At the end of a lapping spindle we need the piece that carries and turns a tilting lap. Datum: the lower end of the thrust tube on the spindle, measured downward.

- Spindle: 24.96 across, ending at 58. It has a flat 12 from its axis, centred at 28. The tube, 28 outside, takes the thrust.
- Lap: it hangs on a spherical bearing with a 12 bore, 10 wide, centred at 132.5; the ring's end face is 15 across. The lap's boss, 60 across, lies at 129. It has two 7.5 holes on a 38 circle, by which it is turned, and tilts 3° any way.

Thrust is 20 to 80 N, with up to 50 N sideways. Torque is 3.6 N m, 10.8 at peak, at 1000 rpm. Abrasive slurry runs over everything. The lap is changed often. Two a year.

Everything here is round about one axis, so it is turned from 6061-T6 and anodised against the slurry.

The body is 50 across. A 25 bore, 60 deep, takes the spindle, and its rim bears on the thrust tube, so thrust doesn't rely on the M6 set screw. That screw, 28 down, presses on the flat and passes the torque.

At the bottom a journal of 11.98 enters the bearing. It is 9.5 long, half a millimetre shorter than the ring, so an M8 screw in its end clamps the ring against a 15 mm shoulder. To change the lap, the set screw is slackened, and nose and lap come off the spindle together.

Two 6 mm dowels, pressed in on the 38 circle, turn the lap. At peak torque each takes 10.8 / 0.038 = 284 N. The face ends 3 mm above the lap's boss; at 3° the 25 mm radius uses 1.3 of that.

CAD program (FreeCAD, mm):

```python
"""Spindle nose. Z points up; the brief's datum, the thrust tube's lower end, lies at z = -477."""

import math
import FreeCAD as App
import Part
from FreeCAD import Vector

UP, DOWN, LEFT = Vector(0, 0, 1), Vector(0, 0, -1), Vector(0, 1, 0)
PLAY = 0.04
THREAD = {8: (1.25, 6.8)}  # pitch, tap drill
DOWEL, DOWEL_FIT = {6: 16}, 0.02  # ISO 2338: each size's length; its holes are reamed so much under or over


def ring(pcd, count, z=0):
    """A bolt circle about Z; it starts half a step from X."""
    angles = [math.radians(180 / count + k * 360 / count) for k in range(count)]
    return [Vector(pcd / 2 * math.cos(a), pcd / 2 * math.sin(a), z) for a in angles]


class Bolts:
    """A pattern of screws: their points on the joint face, and the way to their heads."""
    def __init__(self, points, way, m, length, grip):
        self.points = points
        self.way = way
        self.m = m
        self.length = length
        self.grip = grip  # from the joint face to the heads

    @property
    def depth(self):
        return math.ceil(self.length - self.grip + 1.5 * THREAD[self.m][0])


class Pins:
    """A pattern of dowels: their points on the face that they are pressed into, and the way they stand out."""
    def __init__(self, points, way, d, proud):
        self.points = points
        self.way = way
        self.d = d
        self.proud = proud


HEAD_BOTTOM = -475
SPINDLE_D = 25
SPINDLE_Z = (-535, -246)
NOSE_CAP = (50, HEAD_BOTTOM - 2)
SET_SCREW_Z = (-215, -257, -505)
LAP_Z = -610
LAP_BALL = (12, 22, 10, 7, 18)
LAP_BOSS = LAP_Z + 4
LAP_GAP = 3
LAP_PIVOT, NOSE_FACE = LAP_BOSS - LAP_BALL[3] / 2, LAP_BOSS + LAP_GAP
LAP_BOLT = Bolts([Vector(0, 0, LAP_PIVOT - LAP_BALL[2] / 2 + 0.5)], DOWN, 8, 25, 0.5)
LAP_PINS = Pins(ring(38, 2, NOSE_FACE), DOWN, 6, 9)


def bore(d, z0, z1, points, way):
    """Cutters from z0 to z1 along the way, measured from each point."""
    return [Part.makeCylinder(d / 2, z1 - z0, p + way * z0, way) for p in points]


def tapped(bolts):
    """Blind threads for the pattern, with the tap drill two pitches deeper."""
    pitch, drill = THREAD[bolts.m]
    return (bore(bolts.m, -bolts.depth, 0, bolts.points, bolts.way)
            + bore(drill, -bolts.depth - math.ceil(2 * pitch), -bolts.depth, bolts.points, bolts.way))


def pressed(pins, spare=2):
    return bore(pins.d - DOWEL_FIT, pins.proud - DOWEL[pins.d] - spare, 0, pins.points, pins.way)


def stepped(z0, outside, inside, edge):
    """Half section of a turned piece from z0 up: (diameter, up to z) outside and inside, with a lead-in on each outer corner."""
    def side(steps):
        ends = [z0, *[z for _, z in steps[:-1]], outside[-1][1]]
        return [Vector(d / 2, 0, z) for k, (d, _) in enumerate(steps) for z in ends[k:k + 2]]

    corners, points = side(outside) + side(inside)[::-1], []
    for a, b, c in zip(corners[-1:] + corners, corners, corners[1:] + corners[:1]):
        if b.x > 0 and (b - a).cross(c - b).y < 0:
            points += [b + (a - b).normalize() * edge, b + (c - b).normalize() * edge]
        else:
            points.append(b)
    return Part.Face(Part.makePolygon(points + points[:1]))


def make_spindle_nose():
    # it bears on the thrust tube
    section = stepped(LAP_BOLT.points[0].z,
                      [(LAP_BALL[0] - DOWEL_FIT, LAP_PIVOT + LAP_BALL[2] / 2), (15, NOSE_FACE), (NOSE_CAP[0] - PLAY, NOSE_CAP[1])],
                      [(0, SPINDLE_Z[0] - 2), (SPINDLE_D, 0)], 0.4)
    nose = section.revolve(Vector(0, 0, 0), UP, 360)
    holes = bore(6, 0, NOSE_CAP[0], [Vector(0, 0, SET_SCREW_Z[2])], LEFT)
    holes += tapped(LAP_BOLT)
    holes += pressed(LAP_PINS)
    for hole in holes:
        nose = nose.cut(hole)
    return nose


result = make_spindle_nose()
Part.show(result)
```
